One half of a robot thumb's housing is wanted: it hides and protects an actuator and gives the thumb a smooth side. Origin on the thumb's lower hinge, x outward from the mid-plane, y toward the back, z toward the tip.

It is screwed to a metal carrier whose flank is at x 8, with M2 threads at y 8.15, z 13 and 35. The carrier's spine, 3 mm thick on the mid-plane, stands behind the front seam with its edge at y −16, from z 8.5 to 39. The other half meets it at x 0. The actuator is a pair of cylinders up to 9.5 mm across, with axes at x 6.5 and y −10.5 and −1, between z 6.8 and 34.8. As the thumb bends, the actuator rocks on an eye at z 38.3, and its lower end comes up to 0.5 mm further forward.

At the lower hinge an arm enters from the front; its pin reaches x 9.5, and it moves through 49°. At z 50 the next segment, 16 mm wide, hinges and bends 70° forward.

The cover meets only handling and grip contact. Dry rooms, 100 a year.

A double-curved shell at 100 a year doesn't repay a mould, so it is printed in PA12 and painted.

The wall is 1.3 mm. The outside reaches x 13.5, which puts the inner face at 12.2 and leaves about 0.9 mm beside the actuator at 11.25. The front stands at y −17.4 for the same reason: its inner face, at −16.1, leaves 0.85 mm before the upright actuator. When that leans furthest forward, about 0.2 mm is left at its lower end, where the front begins to taper. That is too little: a print may be 0.3 mm out, and a grip bends the wall inward, so the cover can rub on the actuator. On both halves the front and its taper must stand 0.5 mm further forward, which leaves about 0.7 mm. Along the seam the wall must then be 0.5 mm thicker on the inside, to stay 0.1 mm off the spine. Both ends taper in toward the joints.

Two bosses rest on the carrier's flank at x 8, so the screws clamp solid plastic and don't bend the wall. The M2 pan heads sit in 4.3 mm counterbores at x 10.5, below the surface.

At each end the front is open out to x 10. That lets the arm's pin at 9.5 and the 16 mm segment move without rubbing. The inside clears the carrier's ribs and lugs by at least 0.3 mm. It stands only 0.1 mm off the spine, which so backs the seam under a grip. The edge stops 0.1 mm short of the mid-plane, and is rubbed down before painting where a print comes out proud, so the two halves never hold each other off their screws.

The part in CadQuery (millimetres):

```python
"""Thumb cover outer."""

import math
import cadquery as cq

HALF = 8
HOUSING = 50
THUMB_ANCHOR = 4.3 + 3.4j
RIB_IN = 6
RIB_OUT = 10.3
CARRIER_LUG = 5.2
COVER_SCREWS = (13, 35)
RIB_Y = (RIB_IN + RIB_OUT) / 2
HOUSING_WALL = 1.3
HOUSING_SKIN = [(-6.5, 10.5, -3, 8, 4, 4), (-3, 12.4, -8.5, 11.8, 5, 5), (2, 13.4, -14.6, 13, 5.6, 5), (7, 13.5, -17.4, 13, 6, 5),
                (25, 13.5, -17.4, 13, 6, 5), (40, 13.5, -17.4, 13, 6, 5), (46, 13.2, -13.8, 13, 6, 5), (51.5, 11.5, -8, 11.5, 5, 5)]
X = cq.Vector(1, 0, 0)


def polar(radius, angle):
    return complex(radius * math.cos(angle), radius * math.sin(angle))


def outline(workplane, *corners):
    """A closed wire that runs anticlockwise round the circles (centre, radius)."""
    flat, runs = lambda p: (p.real, p.imag), []
    for (a, ra), (b, rb) in zip(corners, corners[1:] + corners[:1]):
        out = -1j * (b - a) / abs(b - a) * polar(1, -math.asin((rb - ra) / abs(b - a)))
        runs.append((a + ra * out, b + rb * out, out))
    wire = workplane.moveTo(*flat(runs[-1][1]))
    for k, (centre, radius) in enumerate(corners):
        before, (end, onward, after) = runs[k - 1][2], runs[k]
        turn = after / before
        sweep = math.atan2(turn.imag, turn.real) % math.tau
        wire = wire.threePointArc(flat(centre + radius * before * polar(1, sweep / 2)), flat(end)).lineTo(*flat(onward))
    return wire.close()


def section(z, half, front, back, front_r, back_r, count=24):
    """A rounded oblong at height z, as one smooth curve on each side."""
    runs = [half - front_r, math.pi / 2 * front_r, back - front - front_r - back_r, math.pi / 2 * back_r, half - back_r]
    spots = [lambda s: complex(s, front), lambda s: complex(half - front_r, front + front_r) - 1j * polar(front_r, s / front_r), lambda s: complex(half, front + front_r + s),
             lambda s: complex(half - back_r, back - back_r) + polar(back_r, s / back_r), lambda s: complex(half - back_r - s, back)]
    step, points = sum(runs) / count, []
    for i in range(count + 1):
        s, k = i * step, 0
        while k < 4 and s > runs[k]:
            s, k = s - runs[k], k + 1
        points.append(spots[k](s))
    halves = {side: [cq.Vector(side * p.real, p.imag, z) for p in points[::side]] for side in (1, -1)}
    return cq.Wire.assembleEdges([
        cq.Edge.makeSpline(run, tangents=[X * (step * side), X * (-step * side)], parameters=list(range(count + 1)), scale=False)
        for side, run in halves.items()
    ])


def skin(rows, wall=0.0, count=20):
    """A smooth body through rows, resampled at even steps on curves that never overshoot; with wall, the room inside it, open at both ends."""
    steps = [math.hypot(b[0] - a[0], max(abs(v - u) for u, v in zip(a[1:4], b[1:4]))) for a, b in zip(rows, rows[1:])]
    rates = [[(v - u) / h for u, v in zip(a, b)] for a, b, h in zip(rows, rows[1:], steps)]
    slopes = [rates[0], *([2 * p * q / (p + q) if p * q > 0 else 0 for p, q in zip(a, b)] for a, b in zip(rates, rates[1:])), rates[-1]]
    sections = []
    for i in range(count):
        s, k = i * sum(steps) / (count - 1), 0
        while k < len(steps) - 1 and s > steps[k]:
            s, k = s - steps[k], k + 1
        t, h, ends = s / steps[k], steps[k], list(zip(rows[k], rows[k + 1], slopes[k], slopes[k + 1]))
        z, half, front, back, front_r, back_r = ((1 + 2 * t) * (1 - t) ** 2 * a + t * (1 - t) ** 2 * h * p + t * t * (3 - 2 * t) * b + t * t * (t - 1) * h * q for a, b, p, q in ends)
        rise, *lean = (p * (1 - t) + q * t for _, _, p, q in ends[:4])
        side, fore, aft = (wall * math.hypot(1, v / rise) for v in lean)
        fit = min(1, (back - aft - front - fore - 0.6) / (front_r + back_r - 2 * wall))
        z += 0.5 * bool(wall) * ((i == count - 1) - (i == 0))
        sections.append(section(z, half - side, front + fore, back - aft, *(min((r - wall) * fit, half - side - 0.3) for r in (front_r, back_r))))
    return cq.Solid.makeLoft(sections)


def carrier(more=0.0):
    top = HOUSING * 1j
    return outline(
        cq.Workplane("YZ", origin=(-HALF, 0, 0)),
        (0j, CARRIER_LUG + more), (complex(RIB_OUT - 4, 2), 4 + more), (complex(RIB_OUT - 4, HOUSING - 4), 4 + more),
        (top + THUMB_ANCHOR, 2.2 + more), (top, CARRIER_LUG + more),
    ).extrude(2 * HALF)


screws = [(RIB_Y, z) for z in COVER_SCREWS]

body = cq.Workplane(obj=skin(HOUSING_SKIN)).cut(cq.Workplane(obj=skin(HOUSING_SKIN, HOUSING_WALL)))
body = body.union(cq.Workplane("YZ", origin=(HALF, 0, 0)).pushPoints(screws).circle(2.9).extrude(12.3 - HALF))
body = body.cut(carrier(0.3))

for low, high in ((-10, 6.4), (HOUSING - 9, HOUSING + 10)):
    opening = cq.Workplane("XY").box(20, 23, high - low, centered=False).edges("|Y").fillet(1.5)
    body = body.cut(opening.translate((-10, -20, low)))

body = body.cut(cq.Workplane("XY").box(20.1, 40, 70, centered=False).translate((-20, -20, -10)))

result = (
    body.copyWorkplane(cq.Workplane("YZ", origin=(14, 0, 0)))
    .pushPoints(screws)
    .cboreHole(2.4, 4.3, 3.5, depth=14 - HALF)
)
```
